You are designing the crown of a small air compressor's piston, which also clamps its seal. Datum is the crown's underside, on the piston's axis.

Below it, the rod offers a middle boss out to 6.5 mm radius and a ring from 27 to 29.8 mm radius, both at datum height; between them it is hollow. Outside the ring lies the seal's floor, whose top stands 0.1 mm high until squeezed. The seal's lip starts at 39 mm radius and needs air behind it. An M6 x 16 countersunk screw holds the crown down.

At top centre the valve plate is 6.8 mm above the datum. A screw head 5.7 mm wide hangs 1.15 mm below that plate, 22.8 mm from the axis. Dead space costs air, so fill what you can. The piston rocks slightly. Pressure reaches 0.8 MPa, with hot air. Two per machine: 6,000 a year.

Dead space and the valve plate settle the height: 6 mm, which leaves 0.8 mm at top centre. The hanging screw head would hit a plain crown, so a groove 1.2 mm deep runs from 18.5 to 27 mm radius. The head covers 20 to 25.6 mm. As the groove is a full ring, the crown can be fitted at any angle.

The diameter is 76 mm. That grips the seal's floor and leaves about 1 mm to the lip for air. A 1 mm chamfer clears the seal's inner corner.

The rod is hollow from 6.5 to 27 mm radius, under the groove, where 4.8 mm of metal remain. A strip across that gap under 0.8 MPa sees about 11 MPa, little for A380 aluminium.

It is die-cast, with sloping groove flanks for draft, and faced to thickness, since that sets the clearance. The countersink lets the screw sit just below the top.

CAD program (OpenSCAD, mm):

```openscad
// Piston cap. The ring groove clears the screw head that hangs below the valve plate.

$fn = 96;

CAP_T = 6;

HEAD_R = 38;
stock = 0;

top = CAP_T + stock;
groove = CAP_T - 1.2;
flank = 1.2 + stock;

rotate_extrude()
    polygon([
        [3.3, 0],
        [3.3, CAP_T - 3.7],
        [6.8, CAP_T - 0.2],
        [6.8, top],
        [18.5 - flank, top],
        [18.5, groove],
        [27, groove],
        [27 + flank, top],
        [HEAD_R - 0.1, top],
        [HEAD_R, 1],
        [HEAD_R - 1, 0],
    ]);
```
